Body of a small classroom robot; everything is screwed to it. 1,500 a year, indoors, seen by the buyer. Datum: middle of the nose's outer face, at the underside (mm: across / back / up).

- Gearmotors against the inner sides, mounting faces 99 apart: shaft 100 back, 17 up; two M3 screws 20.6 ahead of it, 17.5 apart. A 4 pip 11 ahead and a hook 29 ahead stand proud.
- M3 pillars: ±35.5 / 15.5 and 121; ±36.5 / 33; ±25.25 / 121.
- Caster screws: ±13 / 25.
- Cell holders, 58 × 72, reach 0.5 down into the floor at 79.4 back; cover screws ±35.5 / 55.4 and 103.4.
- Claws outside: 36 back, 16 up, M3 14.5 apart.
- Window on the nose: 17.5 up, M3 at 42 × 14.
- Sensor joints: ±21 / 15.5; socket −10.5 / 11.
- Rear: USB −8.5, 20.1 up; switch knob 21.3 up, sliding from 17.5 to 13.5 and lowered in from above at 17.5.
- Deck's top 32.5 up.
- Each wheel: 7.5 N, 0.078 N m.

Motors, claws, window and ports all need upright faces, so I fold the walls up from the floor. Laser-cut 5052-H32, 1.5 mm, bends at 1.5 mm inside radius and takes a blue anodise. At 1,500 a year it needs no mould.

The tray is 102 wide, 130 long and 33 high; the walls end 0.5 above the deck and cover its edge. Two 45° cheeks beside the nose make six walls. The corners stay open, with reliefs in the floor at the ends of each bend, so no bend tears into the next.

A motor's stall torque puts 0.078 / 0.0175 = 4.5 N on each screw. The wheel's 7.5 N acts 20.6 behind the screws and adds 7.5 × 20.6 / 17.5 = 8.8 N lengthwise and 3.8 N upward; the tyre's push, 0.078 / 0.0325 = 2.4 N, adds 1.2 N lengthwise. At worst that makes √(14.5² + 3.8²) = 15 N on each screw, or 15 / (3 × 1.5) = 3.3 MPa on the edge of its hole, little for this sheet. Each side wall has a 10 mm hole for the shaft and openings for pip and hook, so the gearbox lies flat.

The bay is 60 × 74, 1 mm clear of the holders all round. The rear wall has a slit down to the switch port, since the knob arrives from above with its board.

CAD program (FreeCAD, mm):

```python
"""Tray. The solid's origin is the brief's datum; the heights among the constants count from the ground, 15.5 (ride) below it."""

import math
import FreeCAD as App
import Part
from FreeCAD import Vector

sides = (1, -1)
m3_hole = 3.4
m3_close = 3.2
sheet, bend_r = 1.5, 1.5
tray_w, tray_l, tray_h, ride = 102, 130, 33, 15.5
slant, slit, wall_corner_r = 15, 2.4, 2
relief_w, relief_deep, corner_relief_r = 1.5, 1, 2
bend_out = bend_r + sheet
floor_z = ride + sheet
opening_w, opening_h, opening_r = 36, 15, 2
hook_slot = (4, 6)
shaft_hole, pip_hole = 10, 4.5  # hidden by the wheels
window_z = 33
window_pitch = (42, 14)
claw_y, claw_z, claw_pitch = 36, 31.5, 14.5
deck_front_y = 15.5
deck_rear_y = 121
pillar_x = 35.5
post_x = 21
deck_pillars = [(s * pillar_x, y) for y in (deck_front_y, deck_rear_y) for s in sides]
tyre_d = 65
axle_y = 100
axle_z = tyre_d / 2
bolt_x, bolt_pitch, pip_x, hook_x = 20.6, 17.5, 11, 29
bolts = [(axle_y - bolt_x, axle_z + s * bolt_pitch / 2) for s in sides]
caster_y = 25
caster_pitch = 26
caster_screws = [(s * caster_pitch / 2, caster_y) for s in sides]
pack_y = axle_y - bolt_x
bay = (60, 74)
hatch_pitch = (71, 48)
clinch_hole = 4.2
hatch_screws = [(s * hatch_pitch[0] / 2, pack_y + t * hatch_pitch[1] / 2) for t in sides for s in sides]
pcb = 1.6
board_pillar_h = 15
board_w = 58.5
board_z = floor_z + board_pillar_h
board_top = board_z + pcb
board_pillars = [(s * x, y) for x, y in ((36.5, 33), (board_w / 2 - 4, deck_rear_y)) for s in sides]
line_sensors = [(s * post_x, deck_front_y) for s in sides]
joint_window, socket_window = (6, 7.4), (11.5, 6.4)  # in the floor, over the sensors' solder joints and round the socket
line_board_socket = (-10.5, 11)
usb_x, usb, usb_port = -8.5, (7.7, 9.2, 4), (12, 9.5)
switch_x, switch, knob, switch_throw, knob_slit = 15.5, (12.7, 6.6, 6.4), 3, 4, 4
knob_off = switch_x + switch_throw / 2


def tray_corners(inset=0.0):
    """The tray's plan, anticlockwise from the right end of the nose, so far inside its outer faces."""
    x, cut = tray_w / 2 - inset, inset * math.tan(math.radians(22.5))
    nose = tray_w / 2 - slant - cut
    return [(-nose, inset), (nose, inset), (x, slant + cut), (x, tray_l - inset), (-x, tray_l - inset), (-x, slant + cut)]


def tray_walls():
    """Each wall's name, outer plane (x along its foot, y up), and where it starts and ends along the foot."""
    corners, square, wide = tray_corners(), bend_out + relief_w, slit + 1
    set_backs = {"nose": (slit, slit), "left cheek": (slit, wide), "left": (wide, square), "rear": (square, square), "right": (square, wide), "right cheek": (wide, slit)}
    walls = []
    for (name, (start, end)), a, b in zip(set_backs.items(), corners, corners[1:] + corners[:1]):
        foot = Vector(b[0], b[1], 0) - Vector(a[0], a[1], 0)
        heading = math.degrees(math.atan2(foot.y, foot.x))
        turn = App.Rotation(Vector(0, 0, 1), heading) * App.Rotation(Vector(1, 0, 0), 90)
        walls.append((name, App.Placement(Vector(a[0], a[1], 0), turn), start, foot.Length - end))
    return walls


def hole(spot, diameter):
    """A cutter for a round hole, through the sheet on either side of the XY plane."""
    return Part.makeCylinder(diameter / 2, 2 * sheet, Vector(spot[0], spot[1], -sheet))


def window(spot, size, radius):
    """A cutter for a rounded rectangle, through the sheet on either side of the XY plane."""
    w, h = size
    box = Part.makeBox(w, h, 2 * sheet, Vector(spot[0] - w / 2, spot[1] - h / 2, -sheet))
    return box.makeFillet(radius, [e for e in box.Edges if e.BoundBox.ZLength > sheet])


def top_corners(wall):
    """The edges through the sheet at the wall's top."""
    return [e for e in wall.Edges if abs(e.CenterOfMass.y - tray_h) < 0.01 and e.BoundBox.ZLength > sheet / 2]


def flat_wall(name, plane, start, end):
    """The flat part of one wall, above its bend, in the wall's own plane."""
    def at(x, y, z):
        spot = plane.inverse().multVec(Vector(x, y, z - ride))
        return spot.x, spot.y

    wall = Part.makeBox(end - start, tray_h - bend_out, sheet, Vector(start, bend_out, -sheet))
    wall = wall.makeFillet(wall_corner_r, top_corners(wall))
    if name == "nose":
        cutters = [window(at(0, 0, window_z), (opening_w, opening_h), opening_r)]
        for s in sides:
            for t in sides:
                cutters.append(hole(at(s * window_pitch[0] / 2, 0, window_z + t * window_pitch[1] / 2), m3_close))
        wall = wall.cut(cutters)
    if name in ("left", "right"):
        cutters = [hole(at(0, claw_y, claw_z + s * claw_pitch / 2), m3_close) for s in sides]
        cutters += [hole(at(0, y, z), m3_close) for y, z in bolts]
        cutters.append(hole(at(0, axle_y, axle_z), shaft_hole))
        cutters.append(hole(at(0, axle_y - pip_x, axle_z), pip_hole))
        cutters.append(window(at(0, axle_y - hook_x, axle_z), hook_slot, 0.8))
        wall = wall.cut(cutters)
    if name == "rear":  # ports for the USB plug and the switch's knob
        wall = wall.cut(window(at(usb_x, 0, board_top + usb[2] / 2), usb_port, 1.5))
        wall = wall.cut(window(at(switch_x, 0, board_top + switch[2] / 2), (knob + switch_throw + 2, knob + 2), 1))
        slit_foot = at(knob_off, 0, board_top + switch[2] / 2)
        # the knob comes down this slit with the main board
        wall = wall.cut(Part.makeBox(knob_slit, tray_h, 2 * sheet, Vector(slit_foot[0] - knob_slit / 2, slit_foot[1], -sheet)))
        wall = wall.makeFillet(0.8, [e for e in top_corners(wall) if abs(e.CenterOfMass.x - slit_foot[0]) < knob_slit])
    return wall


def wall_bend(start, end):
    """The quarter bend at one wall's foot, in the wall's own plane."""
    def on_arc(radius, angle):
        a = math.radians(angle)
        return Vector(start, bend_out - radius * math.cos(a), -bend_out + radius * math.sin(a))

    profile = Part.Wire([
        Part.Arc(on_arc(bend_out, 0), on_arc(bend_out, 45), on_arc(bend_out, 90)).toShape(),
        Part.LineSegment(on_arc(bend_out, 90), on_arc(bend_r, 90)).toShape(),
        Part.Arc(on_arc(bend_r, 90), on_arc(bend_r, 45), on_arc(bend_r, 0)).toShape(),
        Part.LineSegment(on_arc(bend_r, 0), on_arc(bend_out, 0)).toShape(),
    ])
    return Part.Face(profile).extrude(Vector(end - start, 0, 0))


def bend_relief(along):
    """A cutter for the slot beside a bend, in the wall's own plane."""
    r = relief_w / 2
    left, right = along - r, along + r
    inner, outer = -bend_out - relief_deep, -bend_out + relief_deep
    profile = Part.Wire([
        Part.LineSegment(Vector(left, 0, outer), Vector(left, 0, inner)).toShape(),
        Part.Arc(Vector(left, 0, inner), Vector(along, 0, inner - r), Vector(right, 0, inner)).toShape(),
        Part.LineSegment(Vector(right, 0, inner), Vector(right, 0, outer)).toShape(),
        Part.Arc(Vector(right, 0, outer), Vector(along, 0, outer + r), Vector(left, 0, outer)).toShape(),
    ])
    return Part.Face(profile).extrude(Vector(0, sheet, 0))


def tray_floor():
    """The tray's floor, inside its bends."""
    corners = [Vector(x, y, 0) for x, y in tray_corners(bend_out)]
    floor = Part.Face(Part.makePolygon(corners + corners[:1])).extrude(Vector(0, 0, sheet))
    cutters = []
    for name, plane, start, end in tray_walls():
        for along in (start - relief_w / 2, end + relief_w / 2):
            cutters.append(bend_relief(along).transformed(plane.toMatrix()))
    corner_relief = hole(tray_corners(bend_out)[2], 2 * corner_relief_r)  # one relief serves cheek and side
    cutters += [corner_relief, corner_relief.mirror(Vector(0, 0, 0), Vector(1, 0, 0))]
    cutters += [hole(spot, m3_hole) for spot in deck_pillars + board_pillars + caster_screws]
    cutters += [hole(spot, clinch_hole) for spot in hatch_screws]
    cutters += [window(spot, joint_window, 1) for spot in line_sensors]
    cutters.append(window(line_board_socket, socket_window, 1))
    cutters.append(window((0, pack_y), bay, 2))
    return floor.cut(cutters).removeSplitter()


floor, walls = tray_floor(), []
for name, plane, start, end in tray_walls():
    walls.append(wall_bend(start, end).transformed(plane.toMatrix()))
    walls.append(flat_wall(name, plane, start, end).transformed(plane.toMatrix()))

result = floor.multiFuse(walls).removeSplitter()
Part.show(result)
```
